Service staff open this rack instrument from above, often, and with few screws. The lid closes the case between two side profiles.
- Datum: mid-width, the lid's underside, and the outer face of the rear panel; x is to the right seen from the front
- The sides have facing grooves 2.1 mm high, floors 443 mm apart, upper lips 437 mm apart, open to the rear
- The front panel's back face is 281.5 mm ahead of the datum and stands higher than the lid
- The rear panel's top edge touches the underside, save from x = 3 to 157, where it is cut 1.5 mm lower to clear a bend. The panel holds M4 nuts at x = 20 and 140, 8.5 mm down
- On the rear panel, x = −13 to 164, down to 19 mm, is free of connectors, screw heads and air slots
- A foam strip inside presses up lightly
- The lid must be earthed; mass counts
- 400 a year

Grooves open to the rear and a high front panel leave one way out: the lid slides backwards. It is 1.5 mm aluminium 5052-H32, laser cut, bent once and powder coated, at about 0.5 kg. Steel would weigh nearly three times that.

The sheet is 442.2 mm wide, with 0.4 mm of play to each groove floor and 2.6 mm held under each lip. With 0.06 mm of powder on both its faces and on both of the groove's, it still has about 0.35 mm of height to slide. The front edge stops 0.4 mm short of the panel.

A rear flange, 150 mm wide and 16 mm high over the sheet, takes the two screws. Centred at x = 80, it stays inside the free field, and its lower edge lies 14.5 mm below the underside. Reliefs 2 mm wide beside the bend keep the sheet from tearing. The lands under the screws stay bare, so that they earth the lid without a lead.

The model, in build123d:

```python
"""Top cover. Slides out to the rear once its two screws are out.

y runs rearward from the front panel's front face, so the datum lies at y = DEPTH.
LID_SCREWS are seen from behind: -x, and the height from INNER_H below the underside.
"""

from build123d import *

SHEET, BEND_R = 1.5, 1.5
BEND = SHEET + BEND_R
INNER_H = 53.5
SIDE_L = 280
PANEL_T = 4
REAR_Y = PANEL_T + SIDE_L
DEPTH = REAR_Y + SHEET
CLEAR = {3: 3.4, 4: 4.5, 6: 6.6}
GROOVE_X = 221.5
COVER_PLAY = 0.4
COVER_W = 2 * (GROOVE_X - COVER_PLAY)
LID_FLANGE, LID_SCREWS = (150, 16), [(-20, 45), (-140, 45)]  # behind the rear panel
LID_X = -sum(u for u, _ in LID_SCREWS) / 2
RELIEF = (2, 3.8)
CUT = Mode.SUBTRACT


def flange(at, out, up, width, height):
    """A flange on the open part; at is the middle of the bend's start, on its outside."""
    with BuildSketch(Plane(at, out, Vector(out).cross(Vector(up)))) as leg:
        with Locations((0, BEND)):
            Circle(BEND)
            Circle(BEND_R, mode=CUT)
            Rectangle(BEND, BEND, align=(Align.MIN, Align.MAX), mode=Mode.INTERSECT)
        with Locations((BEND_R, BEND)):
            Rectangle(SHEET, height - BEND, align=Align.MIN)
    extrude(leg.sketch, width / 2, both=True)


def reliefs(points, width):
    """Room for flanges along an edge of the open sketch."""
    with Locations(*points):
        Rectangle(width + RELIEF[0], 2 * BEND, mode=CUT)
        with GridLocations(width + RELIEF[0], 0, 2, 1):
            RectangleRounded(RELIEF[0], 2 * RELIEF[1], 0.7, mode=CUT)


with BuildPart() as p:
    with BuildSketch():
        with Locations((0, DEPTH)):
            RectangleRounded(COVER_W, SIDE_L + SHEET - COVER_PLAY, 1, align=(Align.CENTER, Align.MAX))
        reliefs([(LID_X, DEPTH + SHEET)], LID_FLANGE[0])
    extrude(amount=SHEET)
    flange((LID_X, DEPTH - BEND_R, SHEET), (0, 1, 0), (0, 0, -1), *LID_FLANGE)
    with Locations(*[Location((-u, DEPTH, h - INNER_H), (90, 0, 0)) for u, h in LID_SCREWS]):
        Hole(CLEAR[4] / 2, BEND)

result = p.part
```
